A robot's link arm has a long opening on each side of its elbow end. Behind one runs a belt drive, behind the other a loop of cables. Both need a cover, and one part number should serve both.

Take the elbow axis on the machined seat as datum, y toward the elbow end, z outward. The seat is bounded by a radius of 68 mm at the origin and 56 mm at y = -173.6, with tangents between. The opening's edge lies 11 mm inside that outline. Eight M4 threads, 8 mm deep, follow a line 5.5 mm inside the outline at an even 88 mm, starting from the tip of the larger end.

On the belt side a pulley hub on the elbow axis, 26 mm in diameter, stands 1 mm proud of the seat; on the other side the cable loop rises about 5 mm above it. A 2 mm foam gasket is to be set to 1.4 mm.

Oil mist, dust and knocks from bins; no working load. 4,000 a year.

The seat is symmetrical about its long axis and so are the threads. A cover with the same symmetry fits left and right, and one mould makes all 4,000. I choose PC-ABS with an even 3 mm wall.

The cover is 298 mm long, 136 mm wide and 15 mm high over the gasket. Inside, 13.4 mm stays free above the seat, so the pulley hub clears by 12.4 mm and the cables by about 8 mm. The edge rounds in over about 14 mm, and the curve also stiffens a long, shallow shell.

Screws 88 mm apart can't press foam evenly by themselves. So a 1.2 mm lip round the edge lands on the casting and sets the foam to 1.4 mm, and a 1.8 mm rib beside the opening puts the pressure on a narrow line.

Each screw head sits in a well of 3.8 mm radius with a 2 mm floor. The wells open outward through the rim, so the mould needs no thin slivers there.

The model, in FreeCAD:

```python
"""Link cover. Its z = 0 lies on the set gasket, 1.4 mm above the seat; the lip reaches down to the seat at z = -1.4."""

import math

import FreeCAD as App
import Part
from FreeCAD import Vector

CLEAR = {4: 4.5}
FOAM_SET = 1.4
LIP = 1.2
COVER_WALL, CROWN, SEAL_RIB, SCREW_WELL = 3, 17, (1.8, 0.3), (3.8, 2)  # the moulded covers: wall, and how far in a full quarter turn would round them off (it stops at 80 degrees, about 14 in); the rib on the gasket, and its way to the window; radius and wall round a screw
LINK_PAD = (68, 56)
LINK_RIM = 11
LINK_COVER_H = 15
LINK_COVER_SCREWS = 8
LINK_FLOOR = 2
BELT_LENGTH, DRIVE, DRIVEN = 475, 21, 30
BELT_PITCH = 5


def sin(angle):
    return math.sin(math.radians(angle))


def cos(angle):
    return math.cos(math.radians(angle))


def tan(angle):
    return math.tan(math.radians(angle))


def pear(r1, c1, r2, c2, z=0):
    """Two circles and the tangents between them."""
    a, b = Vector(c1[0], c1[1], z), Vector(c2[0], c2[1], z)
    along = (b - a).normalize()
    lean = (r1 - r2) / (b - a).Length
    p, q = (along * lean + Vector(-along.y, along.x, 0) * (way * math.sqrt(1 - lean**2)) for way in (1, -1))
    return Part.Wire([
        Part.Arc(a + q * r1, a - along * r1, a + p * r1).toShape(),
        Part.LineSegment(a + p * r1, b + p * r2).toShape(),
        Part.Arc(b + p * r2, b + along * r2, b + q * r2).toShape(),
        Part.LineSegment(b + q * r2, a + q * r1).toShape(),
    ])


def prism(wire, height):
    return Part.Face(wire).extrude(Vector(0, 0, height))


def tapered(outline, start, end, draft=1):
    """A drafted block. outline(more, z) is its section at z, so much larger all round than at the start."""
    return Part.makeLoft([outline(abs(z - start) * tan(draft), z) for z in (start, end)], True, True)


def pitch_r(teeth):
    return teeth * BELT_PITCH / math.tau


def centres(length, drive, driven):
    """The distance between a belt's pulleys."""
    a, b = pitch_r(driven), pitch_r(drive)
    half = (length - math.pi * (a + b)) / 4
    return half + math.sqrt(half**2 - (a - b) ** 2 / 2)


def rim_spots(r1, r2, span, count):
    """Screw spots spread evenly round a cover's rim, from the tip of its larger end; the cover runs along -y."""
    lean = math.asin((r1 - r2) / span)
    arc1 = r1 * (math.pi / 2 + lean)
    straight = span * math.cos(lean)
    half = arc1 + straight + r2 * (math.pi / 2 - lean)
    spots = []
    for k in range(count):
        s = 2 * half * k / count
        side = 1 if s <= half else -1
        s = min(s, 2 * half - s)
        if s <= arc1:
            x, y = r1 * math.sin(s / r1), r1 * math.cos(s / r1)
        elif s <= arc1 + straight:
            t = s - arc1
            x = r1 * math.cos(lean) - t * math.sin(lean)
            y = -r1 * math.sin(lean) - t * math.cos(lean)
        else:
            a = (half - s) / r2
            x, y = r2 * math.sin(a), -span - r2 * math.cos(a)
        spots.append((side * x, y))
    return spots


LINK_SPAN = centres(BELT_LENGTH, DRIVE, DRIVEN)
LINK_SPOTS = rim_spots(LINK_PAD[0] - LINK_RIM / 2, LINK_PAD[1] - LINK_RIM / 2, LINK_SPAN, LINK_COVER_SCREWS)


def cover_outline(inset, z=0):
    return pear(LINK_PAD[0] - inset, (0, 0), LINK_PAD[1] - inset, (0, -LINK_SPAN), z)


def screw_notch(spot, r, z):
    """Round a screw, and open to the cover's edge."""
    x, y = spot
    out = Vector(x, y - min(max(y, -LINK_SPAN), 0), 0).normalize() * 14
    return pear(r, spot, r, (x + out.x, y + out.y), z)


def crown(wall=0):
    """A cover's outside, or its inside behind the wall."""
    levels = [((LINK_COVER_H - wall) * sin(a) / sin(80), wall + (CROWN - wall) * (1 - cos(a))) for a in (0, 20, 40, 60, 80)]
    return Part.makeLoft([cover_outline(inset + z * tan(2), z) for z, inset in levels], True, False, False, 8)


def cover_room():
    """What the mould's core leaves free: all but the rib that presses the gasket, and the walls round the screws."""
    (rib, way_in), (r, wall) = SEAL_RIB, SCREW_WELL
    outer = tapered(lambda more, z: cover_outline(LINK_RIM - way_in - rib - more, z), 0, LINK_COVER_H)
    inner = tapered(lambda more, z: cover_outline(LINK_RIM - way_in + more, z), 0, LINK_COVER_H)
    wells = [tapered(lambda more, z: screw_notch(spot, r + wall + more, z), 0, LINK_COVER_H) for spot in LINK_SPOTS]
    return crown(COVER_WALL).cut([outer.cut(inner)] + wells)


def make_link_cover():
    """A moulded cover of even wall, with sunk screws and a lip round its gasket."""
    cover = crown().cut(cover_room())
    lip = prism(cover_outline(0, -FOAM_SET), FOAM_SET).cut(prism(cover_outline(LIP, -FOAM_SET), FOAM_SET))
    cover = cover.fuse(lip).removeSplitter()
    notches = [tapered(lambda more, z: screw_notch(spot, SCREW_WELL[0] + more, z), LINK_FLOOR, LINK_COVER_H + 1) for spot in LINK_SPOTS]
    cover = cover.cut(notches)
    holes = [Part.makeCylinder(CLEAR[4] / 2, LINK_FLOOR, Vector(x, y, 0)) for x, y in LINK_SPOTS]
    return cover.cut(holes).removeSplitter()


result = make_link_cover()
Part.show(result)
```
